Fingers turn this to creep a surgical tool by microns, so it must turn finely and run true. It sits on an encoder's 6 mm shaft, which ends 5.5 mm above the console's surface and has a flat 1.5 mm from its axis, facing the rear and reaching 7 mm down from its end. The encoder clicks 20 times a turn. Like dials stand 56 mm to either side, and keys begin 29 mm in front of the shaft. It must clear the surface, and come off with a hex key for repair. Gloves are often wet and the console is wiped with ethanol. Three to a console make 600 a year.

A large rim makes small angles easy: at 48 mm across, 1 mm at the rim is 2.4°, and a click of 18° is 7.5 mm. That leaves 8 mm to the next dial and at least 5 mm to the keys. The rim is knurled for wet gloves.

I turn it from 6061 bar, so bore and rim run true to each other, and paint it with baked epoxy, which stands up to ethanol. Bore and screw hole are masked, since a coat in the bore would keep it off the shaft. It is 7 mm high. The 6 mm bore is blind and 5.5 mm deep; the shaft fills 4.8 mm of it when the dial stands 0.7 mm off the surface. The bore is as deep as the shaft is high, so a dial pushed home would rub: fit it on a slotted 0.7 mm shim, and draw that out once the screw is tight. A little over 1 mm of metal stays above the bore, under a shallow dish 20 mm across.

An M3 set screw on the shaft's flat holds it, 2.8 mm above the underside. From the rim to 11 mm from the axis its hole is opened to 3.2 mm, so only the inner part is threaded and a short screw drops through to it. The key goes in from the rear, and the dial lifts off.

The model, in FreeCAD:

```python
"""Dial. z = 0 is its underside, 0.7 above the console's surface; y points to the rear."""

import math
import FreeCAD as App
import Part
from FreeCAD import Vector

LEAD_IN = 0.4
DIAL_D = 48
DIAL_H = 7
DIAL_BORE = 4.8
DIAL_SCREW = 2.8
DISH_D, DISH_T = 20, 0.4
BACK = Vector(0, 1, 0)


def sunk(d):
    """A 90 degree countersink, d across."""
    return Part.makeCone(d / 2, 0, d / 2)


def profile(*points):
    """A half section in (radius, z), to revolve about z."""
    corners = [Vector(x, 0, z) for x, z in points]
    return Part.Face(Part.makePolygon(corners + corners[:1]))


r = DIAL_D / 2
# the rim's knurl is not drawn
section = profile((0, 0), (r - 0.5, 0), (r, 0.5), (r, DIAL_H - 1), (r - 1, DIAL_H), (0, DIAL_H))
dial = section.revolve(Vector(0, 0, 0), Vector(0, 0, 1), 360)

dial = dial.cut(Part.makeCylinder(DISH_D / 2, DISH_T, Vector(0, 0, DIAL_H - DISH_T)))

dial = dial.cut(Part.makeCylinder(6 / 2, DIAL_BORE + 0.7))
dial = dial.cut(sunk(6 + 2 * LEAD_IN))

drill_end = Vector(0, 11, DIAL_SCREW)
dial = dial.cut(Part.makeCylinder(3.2 / 2, r, drill_end, BACK))
dial = dial.cut(Part.makeCone(3.2 / 2, 0, 3.2 / 2 * math.tan(math.radians(31)), drill_end, -BACK))
dial = dial.cut(Part.makeCylinder(3 / 2, r, Vector(0, 0, DIAL_SCREW), BACK))

result = dial.removeSplitter()
Part.show(result)
```
